Each hip fork of a hopping robot is driven at one arm and runs free at the other. This part carries the free arm on a ball bearing. Datum: the fixed face beside the arm, z outward along the joint's axis; mm.

- Bearing: 10 outside, 3 wide, from z 1 to z 4, on a fixed axle. Its washer is 7 across, and its screw head, 5.7 across, ends at z 6.15.
- The arm lies from z 5.2 to z 7.2. It has a notch 10.2 wide, open at the tip and round at its end on the axis, and five M2 clearance holes at 45° steps on a 16 circle.
- M2 × 6 cap screws enter from outside.
- Motion ±40°; up to 105 N across the axis at each landing.
- Four a year, two for each robot.

Bearing seat and arm must share one axis, which turning gives. 6061 aluminium is light and takes M2 threads; the part is anodised with its bearing seat plugged. A coat 0.01 mm thick grows by half its thickness on each wall, so it would close the seat by 0.01 mm and raise the bearing's press from 0.005 to 0.015 mm, which can take up the bearing's play.

The disc is 22 mm across and 4.7 mm thick, which leaves 0.5 mm to the fixed face. The bearing presses into a seat 0.005 mm under its own size, up to a lip. The lip's 8.2 mm bore clears washer and screw head, so the axle's screw can be reached from outside.

A 10 mm hub rises 2 mm into the arm's notch and ends level with its outer face. The screw head stays about 1 mm below that.

Eight M2 threads run through the disc, and the arm uses five. The screws reach 4 mm into them. Between threads and bearing seat 2 mm of metal remain.

The model, in CadQuery:

```python
"""Idler. Free horn opposite a driven one; the origin is its inner face."""

import cadquery as cq

EDGE = 0.3
SERVO_FACE = 17.8
HORN_D, HORN_PCD, HORN_HOLES, HORN_GAP, HORN_FACE = 22, 16, 8, 0.5, 21  # the plain horn that comes on the servo
SPACER_T = 2
HUB_D = 10
ARM_FACE = HORN_FACE + SPACER_T
IDLER_STACK = ARM_FACE - SERVO_FACE
IDLER_T = IDLER_STACK - HORN_GAP
BEARING_D = 10
BEARING_PRESS = 0.005
BEARING_SEAT = 3.5
IDLER_LIP_D = 8.2
FORK_T = 2


def hubbed_disc(thickness):
    """A disc of the horn's size, with a hub that pilots in a fork's notch."""
    return (
        cq.Workplane("XY")
        .circle(HORN_D / 2)
        .extrude(thickness)
        .edges("%CIRCLE")
        .chamfer(EDGE)
        .faces(">Z")
        .workplane()
        .circle(HUB_D / 2)
        .extrude(FORK_T)
        .faces(">Z")
        .edges()
        .chamfer(EDGE)
    )


idler = (
    hubbed_disc(IDLER_T)
    .faces("<Z")
    .workplane()
    .cboreHole(IDLER_LIP_D, BEARING_D - BEARING_PRESS, BEARING_SEAT)
    .faces("<Z")
    .edges(cq.selectors.RadiusNthSelector(0))
    .chamfer(EDGE)
    .faces("<Z")
    .workplane()
    .polarArray(HORN_PCD / 2, 0, 360, HORN_HOLES)
    .hole(2)
)

result = idler
```
